Background: coil springs press a robot's drive wheels to the floor. Each stands round an upright rod, and its upper end needs a seat that keeps it central under a steel bracket.

Measured down from the bracket's flat underside:
- Rod: 20 mm, its top end touching the bracket in service.
- Spring: 42 mm outside, 34 mm inside, ground ends, 120 mm free. It pushes with up to 276 N.
- A bearing sleeve 32 mm across slides on the rod inside the spring. Its top comes as near as 34 mm to the bracket.
- During assembly the bracket starts 32 mm above its final place with the spring slack. The seat must already find the rod then.
- No grease, no rattle; dry, dusty indoor air.
- 6,000 a year.

The seat is a flanged sleeve: the flange takes the spring's end, and the sleeve fills the space between spring and rod. Acetal runs dry against steel and doesn't rattle like metal. Turning from bar needs no mould.

The flange is 42 mm across, as wide as the spring, and 2 mm thick. The spring's end ring has 477 mm², so 276 N presses with only 0.6 MPa. The sleeve is 33 mm outside, 1 mm less than the spring's bore, and 20.5 mm inside.

Two needs fix the length at 32 mm. With the bracket 32 mm high, the tip just reaches the rod's end, and 1.5 mm lead-ins inside and out guide it on. With the wheel fully up, 2 mm remain to the bearing sleeve.

The model, in FreeCAD:

```python
"""Spring seat. It centres the spring's upper end on the rod, which it reaches while the spring is still slack."""

import FreeCAD as App
import Part
from FreeCAD import Vector

ROD_D = 20
SPRING = dict(wire=4, outer=42, active_coils=9, free_length=120)  # 5.3 N/mm
SPRING_SEAT = dict(d=33, length=32, flange=2, lead=1.5)


def turned(points):
    """A profile of (radius, z) points, revolved about z."""
    corners = [Vector(r, 0, z) for r, z in points]
    face = Part.Face(Part.makePolygon(corners + corners[:1]))
    return face.revolve(Vector(0, 0, 0), Vector(0, 0, 1), 360)


def spring_seat_profile():
    """The outside from the tip to the flange, and the bore from the tip; z = 0 lies under the top bracket."""
    r, bore, tip, lead, t = SPRING_SEAT["d"] / 2, (ROD_D + 0.5) / 2, -SPRING_SEAT["length"], SPRING_SEAT["lead"], SPRING_SEAT["flange"]
    return [(r - lead, tip), (r, tip + lead), (r, -t), (SPRING["outer"] / 2, -t), (SPRING["outer"] / 2, 0)], [(bore + lead, tip), (bore, tip + lead), (bore, 0)]


outside, inside = spring_seat_profile()

result = turned(outside + inside[::-1])
Part.show(result)
```
